Between a robot's quick-change socket and its basket gripper we need a hollow connecting piece that also houses the gripper's actuator.

Datum is the socket's rim. The socket is 66 mm in bore and 16 mm deep, with an O-ring of 1.5 mm cord in its bottom corner. Six M5 screws come in radially 8 mm below the rim, and a notch takes a 3 mm clocking pin. The gripper body's back face lies 45 mm above the rim. It has a recess 84 mm across and 4 mm deep, again with a 1.5 mm O-ring in the corner, and four M5 screws on a 70 mm circle.

The actuator is 52 mm in diameter and runs through nearly the whole length. Its cable enters from the side, 9 mm above the rim, through a grommet for an 11 mm hole. Seen from the gripper, that hole lies 35° clockwise of the notch. Both sets of screws are evenly spaced, with the notch's direction midway between two of them.

Hard braking with a full basket bends the piece with about 130 N m. It meets hot fat splashes and detergent. 300 a year.

All interfaces are round and on one axis, so this is a turned part, in 6061, anodised against neutral detergent. Alkaline fat remover eats through anodising, so the robot's cleaning instructions must forbid it.

The bore is 53 mm, which clears the actuator by 0.5 mm a side. The lower end is a 65.9 mm spigot, 16 mm deep in the socket and seated on its floor. From 18 mm above the rim it widens in a cone to the 84 mm pilot. Only there is the wall thick enough for four M5 threads on the 70 mm circle. The cone also sheds fat better than a flat flange would.

Both ends have a 2 mm chamfer that squeezes the O-ring into its corner, so no groove has to be cut.

The spigot's wall is 6.45 mm. 130 N m on its 16,300 mm³ section gives 8 MPa, perhaps three times that beside the 11 mm cable hole, which 6061 bears easily. The six radial M5 threads go right through this wall and so lead round the O-ring to the actuator. Their screws must be set in threadlocker, which seals the threads.

CAD program (FreeCAD, mm):

```python
"""Gripper neck."""

import math
import FreeCAD as App
import Part
from FreeCAD import Vector

PLAY = 0.04
SLIP = 0.1
LEAD = 0.5
PITCH = {2: 0.4, 2.5: 0.45, 3: 0.5, 4: 0.7, 5: 0.8, 6: 1, 8: 1.25, 10: 1.5, 12: 1.75, 14: 2}
DRILL_POINT = 118
C86_SPIGOT, C86_LAP, C86_COUNT, C86_D, C86_PIN = 66, 16, 6, 5, 3
SEAM_CHAMFER = 2
SOCKET_ANGLE = 35
COUPLER_FLOOR = 11
NECK_BORE = 53
NECK_CONE = 18
NECK_PILOT = (84, 4)
BODY_Z = 72
COUPLER_T = COUPLER_FLOOR + C86_LAP
GROMMET_Z = 36
GROMMET_D = 11
NECK_SCREWS_COUNT, NECK_SCREWS_D, NECK_SCREWS_CIRCLE = 4, 5, 70

X, Y, Z = Vector(1, 0, 0), Vector(0, 1, 0), Vector(0, 0, 1)


def profile(*corners):
    """Half section for a revolve about z, from (diameter, z) or (diameter, z, chamfer)."""
    spots = [Vector(c[0] / 2, 0, c[1]) for c in corners]
    points = []
    for k, (corner, spot) in enumerate(zip(corners, spots)):
        beside = (spots[k - 1], spots[(k + 1) % len(spots)])
        points += [spot + (other - spot).normalize() * corner[2] for other in beside] if len(corner) > 2 else [spot]
    return Part.Face(Part.makePolygon(points + [points[0]]))


def bolt_circle(count, circle, z):
    """Places on a bolt circle; each one's z points out of the work."""
    start = 180 / count
    return [App.Placement(Vector(), App.Rotation(Z, start + k * 360 / count))
            * App.Placement(Vector(circle / 2, 0, z), App.Rotation()) for k in range(count)]


def radial(angles, radius, z):
    return [App.Placement(Vector(), App.Rotation(Z, angle))
            * App.Placement(Vector(radius, 0, z), App.Rotation(Y, 90)) for angle in angles]


def hole_shape(d, depth, tap=0, thread=0, blind=False):
    """What one hole takes away, with its mouth at the origin."""
    point = d / 2 / math.tan(math.radians(DRILL_POINT / 2)) if blind else 0
    wide = tap or d
    step = [(wide, -thread), (d, -thread)] if tap else []
    half = profile((0, 1), (wide, 1), *step, (d, -depth), (0, -depth - point))
    return half.revolve(Vector(), Z, 360)


def drill(places, shape):
    return [shape.transformed(place.toMatrix()) for place in places]


def coupling_angles(count):
    return [(k + 0.5) * 360 / count for k in range(count)]


def pin_length(pin):
    """Twice the pin's diameter here; C150, another coupling of the robot, has longer pins."""
    return 2 * pin


def spigot_bore(spigot, d):
    return spigot - 3 * d - 1


def spigot_holes():
    wall = (C86_SPIGOT - spigot_bore(C86_SPIGOT, C86_D)) / 2
    screws = radial(coupling_angles(C86_COUNT), C86_SPIGOT / 2, -C86_LAP / 2)
    pins = radial([0], C86_SPIGOT / 2, -C86_PIN - 1)
    return (drill(screws, hole_shape(C86_D, wall + 1))
            + drill(pins, hole_shape(C86_PIN, pin_length(C86_PIN) - C86_PIN + 1.5, blind=True)))


NECK_LENGTH = BODY_Z + NECK_PILOT[1] - COUPLER_T


def gripper_neck_holes():
    d, thread = NECK_SCREWS_D, 10.5
    core = round(d - PITCH[d] + 0.01, 1)
    screw = hole_shape(core, thread + 3 * PITCH[d], tap=d, thread=thread, blind=True)
    return drill(bolt_circle(NECK_SCREWS_COUNT, NECK_SCREWS_CIRCLE, NECK_LENGTH), screw) + spigot_holes()


def grommet_hole():
    return drill(radial([-SOCKET_ANGLE], C86_SPIGOT / 2, GROMMET_Z - COUPLER_T),
                 hole_shape(GROMMET_D, (C86_SPIGOT - NECK_BORE) / 2 + 1))


spigot, pilot = C86_SPIGOT - SLIP, NECK_PILOT[0] - PLAY
part = profile((NECK_BORE, NECK_LENGTH, LEAD), (pilot, NECK_LENGTH, SEAM_CHAMFER), (pilot, NECK_LENGTH - 2 * NECK_PILOT[1]),
               (spigot, NECK_CONE), (spigot, -C86_LAP, SEAM_CHAMFER), (NECK_BORE, -C86_LAP)).revolve(Vector(), Z, 360)
for hole in gripper_neck_holes() + grommet_hole():
    part = part.cut(hole)

result = part.removeSplitter()
Part.show(result)
```
